Our slope mower cuts with two free-swinging knives, and I'd like you to draw the knife.

It hangs under the end of a rotating bar, 285 mm from the axis, and must sweep a circle of 800 mm. It pivots on a hardened bush of 27.7 mm diameter, which leaves 5.6 mm between the bar above and the bush's flange below. The knife has to swing freely, so that it can fold back when it meets a stone.

The rotor runs at 2250 rpm, clockwise seen from above, in grass, sand and gravel. The lower face is the cutting plane. Fitters will replace knives often. Series need is 800 a year, and spares come on top.

Sand wears the edge and stones strike it, so I use wear plate of 450 HB. It is 4.8 mm thick, which leaves 0.8 mm of play on the bush.

The knife reaches 114.6 mm beyond its pivot, which puts its tip corners at 400 mm radius. It narrows from 56 mm at the heel to 36 mm at the tip, to keep weight near the axis. At 0.213 kg, with its centre of mass at 328 mm, it pulls with 0.213 × 0.328 × 236² = 3.9 kN. Beside the 28 mm hole about 124 mm² remain, so the stress there is 31 MPa.

The blank is laser-cut. The leading long edge is ground at 25 degrees from above, which puts the sharp edge on the lower face. The heel's corners are rounded to 26 mm. With only one edge ground, the knife can't be turned over for a second life.

The model, in FreeCAD:

```python
"""Knife. The origin is the pivot's centre on the lower face. X points away from the rotor's axis, and the -Y edge leads."""

import FreeCAD as App
import Part
from FreeCAD import Vector
from math import radians, sqrt, tan

PLATE_5 = 4.76
CUT = 800
KNIFE_PIVOT = 285
KNIFE_TIP_W = 36
KNIFE_BEVEL = 25
KNIFE_L = sqrt((CUT / 2) ** 2 - (KNIFE_TIP_W / 2) ** 2) - KNIFE_PIVOT
KNIFE_BUSH_D = 28

KNIFE_HEEL = 28
KNIFE_EDGE = [(32, -KNIFE_HEEL), (KNIFE_L, -KNIFE_TIP_W / 2)]


def knife_blank():
    points = [*KNIFE_EDGE, *[(x, -y) for x, y in KNIFE_EDGE[::-1]], (-KNIFE_HEEL, KNIFE_HEEL), (-KNIFE_HEEL, -KNIFE_HEEL)]
    outline = Part.makePolygon([Vector(x, y, 0) for x, y in points + points[:1]])
    blank = Part.Face(outline).extrude(Vector(0, 0, PLATE_5))
    # The two upright edges at the back
    corners = [
        e for e in blank.Edges
        if abs(e.CenterOfMass.x + KNIFE_HEEL) < 0.01 and abs(e.CenterOfMass.z - PLATE_5 / 2) < 0.01
    ]
    blank = blank.makeFillet(26, corners)
    return blank.cut(Part.makeCylinder(KNIFE_BUSH_D / 2, PLATE_5))


heel, tip = (Vector(x, y, 0) for x, y in KNIFE_EDGE)
run = (PLATE_5 + 1) / tan(radians(KNIFE_BEVEL))
along = (tip - heel).normalize()
inward = Vector(0, 0, 1).cross(along)
up = Vector(0, 0, PLATE_5 + 1)

# The wedge above the bevel runs past both ends of the knife
start = heel - along * (2 * KNIFE_L)
wedge = Part.Face(Part.makePolygon([start, start + inward * run + up, start + up, start]))
knife = knife_blank().cut(wedge.extrude(along * (4 * KNIFE_L)))

result = knife.removeSplitter()
Part.show(result)
```
